This jaw carries a gripper's finger, sliding 6 mm in anodised aluminium. 1,500 a year.

Datum: inner end's middle, x outward, z up; millimetres.
- Passage: 18.5 square, corners 6. Up to x 14 closed, 8 open, it narrows to z -9.25 to 7.95, 16 wide between flats 9 high, with 30 degree lands 2.2 wide and corners 3. The hook's well, 9 wide, cuts through its roof and floor up to x 12.4 closed, 6.4 open.
- A rubber ring wipes an 18.5 square, corners 6.5, from x 19 to 28.7; the inner end enters first.
- Drive: a T hook 8 wide, 3.46 thick; neck 4 wide, 4.2 long, then an 8 wide arm. It slopes 40 degrees to z, inward going up; its shoulders cross z 0 at x 1. It pulls 405 N along z and drops in from above.
- Finger face, x 31: two M4, 10 apart, in sleeve seats 7 by 1.6.
- At rest: 700 N along z; 25, 18, 20 N m about x, y, z.
- Coolant, chips.

The jaw needs a hard sliding skin over a tough core, so it is 16MnCr5, milled from bar, case-hardened, ground, polished under the seal and blackened.

The outer part is the oval that the ring can follow, with 0.05 play on its flats. The inner 14.3 mm is a key: two flats and four sloping lands, ground to 0.03 play, which stop the roll that round corners can't. A run-out 0.2 deep and 1.5 wide lets the grinding wheel clear. From there a 30 degree ramp rises to the oval and opens the rubber ring as the jaw goes in.

The T slot is 9.5 by 3.5, milled before hardening. It is wider than the hook, so the hook clears its rounded corners. The lips are 3.6 thick with a gap of 5, and under them is a throat 10 wide. A notch, 4 long from the inner end and open at the top, lets the hook drop onto the lips.

The model, in FreeCAD:

```python
"""Jaw. Along +X from the middle of its inner end."""

import math
import FreeCAD as App
import Part
from FreeCAD import Vector

EDGE = 0.3                              # broken edges
LEAD_IN = 0.5                           # chamfer round the finger face
POINT = 140
PITCH = {3: 0.5, 4: 0.7, 5: 0.8, 6: 1}  # ISO metric coarse threads
CORE = {d: round(d - pitch, 1) for d, pitch in PITCH.items()}
JAW_SIZE = 18.5
JAW_CORNER = 6.5
JAW_OUT = 36
JAW_IN, JAW_PLAY = 5, 0.05              # closed, inner end from the gripper's axis, and play of the oval's flats in the anodised passage
JAW_L = JAW_OUT - JAW_IN
RAMP = 30                               # a jaw's chamfers, to its axis
FINGER_M, FINGER_SPAN, SLEEVE_D, SLEEVE_DEPTH = 4, 10, 7, 1.6
FINGER_THREAD, FINGER_HOLE = 8, 10
KEY_W, KEY_PLAY = 16, 0.03
LAND_W, LAND_SLOPE = 2.2, 30            # the lands bear on both sides of the hook's well
KEY_OUT, KEY_CORNER = 19, 3             # the passage's narrow part: its outer end from the gripper's axis, and its corners
KEY_DROP = 1.3                          # its roof lies lower than the oval's, and its floor level with it
KEY_H = JAW_SIZE - KEY_DROP - 2 * (KEY_CORNER + LAND_W * math.sin(math.radians(LAND_SLOPE)))
KEY_L = KEY_OUT + EDGE - JAW_IN
KEY_RELIEF, KEY_RELIEF_W = 0.2, 1.5     # run-out for the grinding wheel
RAMP_FOOT = 1                           # on top, the ramp for the seal starts so far above the key
SLOPE, HOOK_AT = 40, 6                  # to the gripper's axis, and the shoulders' distance from it at z 0, closed
HOOK_T = 3.5
HOOK_ROOT = 0.5
SLOT_W, LIP_GAP = 9.5, 5                # the hook clears the round corners of a jaw's T slot
LIP_T, THROAT_W = 3.6, 10               # a jaw's lips, and the room under them for the hook's arm
NOTCH_L, NOTCH_Z, NOTCH_CORNER = 4, 0.5, 3  # the hook drops through this notch onto the lips
UP_LAND = App.Rotation(Vector(0, 0, 1), -LAND_SLOPE).multVec(Vector(-1, 0, 0))
LAND_NORMAL = App.Rotation(Vector(0, 0, 1), -LAND_SLOPE).multVec(Vector(0, 1, 0))
KEY_CORNER_AT = Vector(KEY_W / 2 - KEY_CORNER, KEY_H / 2, 0)   # centre of the corner between a flat and a land


def tapped(m, thread_depth, depth):
    """The room of a tapped blind hole along -Z with the drill's point."""
    r = CORE[m] / 2
    point = r / math.tan(math.radians(POINT / 2))
    profile = [(0, 0), (m / 2, 0), (m / 2, -thread_depth), (r, -thread_depth), (r, -depth), (0, -depth - point), (0, 0)]
    face = Part.Face(Part.makePolygon([Vector(x, 0, z) for x, z in profile]))
    return face.revolve(Vector(0, 0, 0), Vector(0, 0, 1), 360)


def rounded_box(length, width, height, corner, x, z):
    """A box from x and z on, in the middle of Y, with its upright edges rounded."""
    box = Part.makeBox(length, width, height, Vector(x, -width / 2, z))
    return box.makeFillet(corner, [e for e in box.Edges if e.BoundBox.ZLength > height / 2])


def oval(x, gap=0):
    """The section of a jaw at x before its play is taken off, grown by gap all round."""
    radius = JAW_CORNER + gap
    centre = JAW_SIZE / 2 - JAW_CORNER
    side = centre + radius
    middle = centre + radius * math.sqrt(0.5)
    flat = Part.LineSegment(Vector(x, side, -centre), Vector(x, side, centre)).toShape()
    corner = Part.Arc(Vector(x, side, centre), Vector(x, middle, middle), Vector(x, centre, side)).toShape()
    return Part.Wire([edge.rotated(Vector(0, 0, 0), Vector(1, 0, 0), 90 * i)
                      for i in range(4) for edge in (flat, corner)])


def about_key(upper, lower):
    """The corners of an outline about the key's middle, from those of its two right quarters, each listed from the side on."""
    right = [(p.x, -p.y) for p in reversed(lower)] + [(p.x, p.y) for p in upper]
    corners = right + [(-x, y) for x, y in reversed(right)]
    return [Vector(x, y - KEY_DROP / 2, 0) for x, y in corners]


def key_outline(x, rise=0, gap=0):
    """A jaw's key at x, with its top raised by rise, then grown by gap: flats and lands, and between them bevels that clear the passage's corners."""
    radius = KEY_CORNER - KEY_PLAY / 2
    bevel = [KEY_CORNER_AT + Vector(radius, 0, 0), KEY_CORNER_AT + LAND_NORMAL * radius]
    land_end = bevel[-1] + UP_LAND * LAND_W
    corners = about_key([*bevel, land_end + UP_LAND * (rise / UP_LAND.y)], [*bevel, land_end])
    points = []
    for i, corner in enumerate(corners):
        a = (corner - corners[i - 1]).normalize()
        b = (corners[(i + 1) % len(corners)] - corner).normalize()
        p = corner + Vector(a.y + b.y, -a.x - b.x, 0) * (gap / (1 + a.dot(b)))
        points.append(Vector(x, p.x, p.y))
    return Part.makePolygon(points + points[:1])


def prism(wire, length):
    return Part.Face(wire).extrude(Vector(length, 0, 0))


RAMP_RUN = 1 / math.tan(math.radians(RAMP))

# Key, its run-out, and its ramp for the seal
edge_l = EDGE * RAMP_RUN
key_end = Part.makeLoft([key_outline(0, gap=-EDGE), key_outline(edge_l)], True, True)
key = prism(key_outline(edge_l), KEY_L - KEY_RELIEF_W - edge_l)
relief = prism(key_outline(KEY_L - KEY_RELIEF_W, gap=-KEY_RELIEF), KEY_RELIEF_W)
ramp = Part.makeLoft([key_outline(KEY_L, RAMP_FOOT),
                      key_outline(JAW_L, RAMP_FOOT, (JAW_L - KEY_L) / RAMP_RUN)], True, True)
keyed = key.multiFuse([key_end, relief, ramp]).removeSplitter()

lead_in_at = JAW_L - LEAD_IN * RAMP_RUN
jaw = prism(oval(0, -JAW_PLAY / 2), lead_in_at)
lead_in = Part.makeLoft([oval(lead_in_at, -JAW_PLAY / 2), oval(JAW_L, -JAW_PLAY / 2 - LEAD_IN)], True, True)
jaw = jaw.fuse(lead_in).removeSplitter().common(keyed)

# Sloping T slot with the throat under its lips
slot = rounded_box(HOOK_T, SLOT_W, 2 * JAW_L, HOOK_ROOT, 0, -JAW_L)
gap = Part.makeBox(LIP_T, LIP_GAP, 2 * JAW_L, Vector(-LIP_T, -LIP_GAP / 2, -JAW_L))
throat = rounded_box(JAW_SIZE, THROAT_W, 2 * JAW_L, HOOK_ROOT, -LIP_T - JAW_SIZE, -JAW_L)
slot = slot.multiFuse([gap, throat]).removeSplitter()
slot.Placement = App.Placement(Vector(HOOK_AT - JAW_IN, 0, 0), App.Rotation(Vector(0, 1, 0), -SLOPE))
jaw = jaw.cut(slot)

# Notch for the hook, whose floor blunts the tips of the lips
jaw = jaw.cut(rounded_box(2 * NOTCH_L, SLOT_W, JAW_SIZE, NOTCH_CORNER, -NOTCH_L, NOTCH_Z))

# Finger face
for s in (-1, 1):
    at = Vector(JAW_L, 0, s * FINGER_SPAN / 2)
    jaw = jaw.cut(Part.makeCylinder(SLEEVE_D / 2, SLEEVE_DEPTH, at, Vector(-1, 0, 0)))
    hole = tapped(FINGER_M, FINGER_THREAD, FINGER_HOLE)
    hole.Placement = App.Placement(at, App.Rotation(Vector(0, 1, 0), 90))
    jaw = jaw.cut(hole)

result = jaw.removeSplitter()
Part.show(result)
```
